Inside a steriliser's lid, a diaphragm of EPDM rubber senses the chamber's pressure and lifts a safety pin. It closes the lower end of a sleeve of 316 steel, and this part holds it there while letting steam reach it. The sleeve is 48 mm outside with a 40 mm bore, and has an M48 × 1.5 thread for 11 mm from its end.

The diaphragm's rim is 44.6 mm across and 1.2 mm thick, and must be squeezed to 1.0 mm, no more and no less. Its middle needs free depth below the rim. A vacuum in the chamber draws it down with about 125 N.

A fan turns 45 mm below the sleeve's end. Steam comes at 140 °C and 2.9 bar, on all sides of the part. It is taken off to renew the diaphragm. 300 are needed a year.

The squeeze must not depend on how hard the fitter turns, so the cap stops metal to metal on the sleeve's end. Beyond that stop, a recess 45 mm wide and 1 mm deep holds the rim, and so sets its thickness to 1.0 mm.

All steps lie on one axis and open to one side, which makes it a turned part, in 316 for the steam. The sleeve is of 316 too, and dry threads of it tend to seize on each other, so the thread gets an anti-seize paste for steam at 140 °C each time the cap goes on. Mineral oil in the paste would swell the diaphragm's EPDM, and the steam round the cap also reaches the load, so it is a food-grade paste of PTFE in perfluorinated oil. From the mouth inward come 8 mm of thread, a 3 mm relief of 48.4 mm so that the thread can run out before the stop, the recess, and a room 39 mm wide and 2 mm deep for the diaphragm's middle.

The outside is 54 mm, which leaves 3 mm of wall round the thread. The floor is 2.5 mm thick. Two 5 mm holes in it, 24 mm apart, let the steam in and also take a pin spanner, so the cap needs no hexagon.

The model, in build123d:

```python
"""Pin cap. Its mouth lies on z = 0 and its floor below; the sleeve's end stops at z = -11."""

from build123d import *

SLEEVE_D = 48  # thread M48 x 1.5; it gets food-grade paste of PTFE in perfluorinated oil each time the cap goes on
PIN_CAP_D, PIN_CAP_THREAD, PIN_CAP_FLOOR, PIN_CAP_HOLES = 54, 8, 2.5, (5, 12)
PIN_CAP_STEPS = (SLEEVE_D + 0.4, 3), (45, 1), (39, 2)  # diameter and depth of the thread's relief, the diaphragm's recess and the room under it
Z = Vector(0, 0, 1)
UP = (Align.CENTER, Align.CENTER, Align.MIN)
CUT = Mode.SUBTRACT


def facing(at, way, x=None):
    """A place whose z axis points that way."""
    return Location(Plane(at, x_dir=x, z_dir=way))


def bore(d, *places, along=Z, length=30):
    """Cuts holes that are centred on the places."""
    with Locations(*[facing(Vector(p), along) for p in places]):
        Cylinder(d / 2, length, mode=CUT)


def rod(d, at, way, length, mode=Mode.ADD):
    with Locations(facing(at, way)):
        Cylinder(d / 2, length, align=UP, mode=mode)


PIN_CAP_H = PIN_CAP_THREAD + sum(deep for _, deep in PIN_CAP_STEPS) + PIN_CAP_FLOOR

d, x = PIN_CAP_HOLES
with BuildPart() as p:
    rod(PIN_CAP_D, (0, 0, 0), -Z, PIN_CAP_H)
    z = 0
    for across, deep in ((SLEEVE_D, PIN_CAP_THREAD), *PIN_CAP_STEPS):
        rod(across, (0, 0, z), -Z, deep, CUT)
        z -= deep
    bore(d, (x, 0, z), (-x, 0, z), length=2 * PIN_CAP_FLOOR)

result = p.part
```
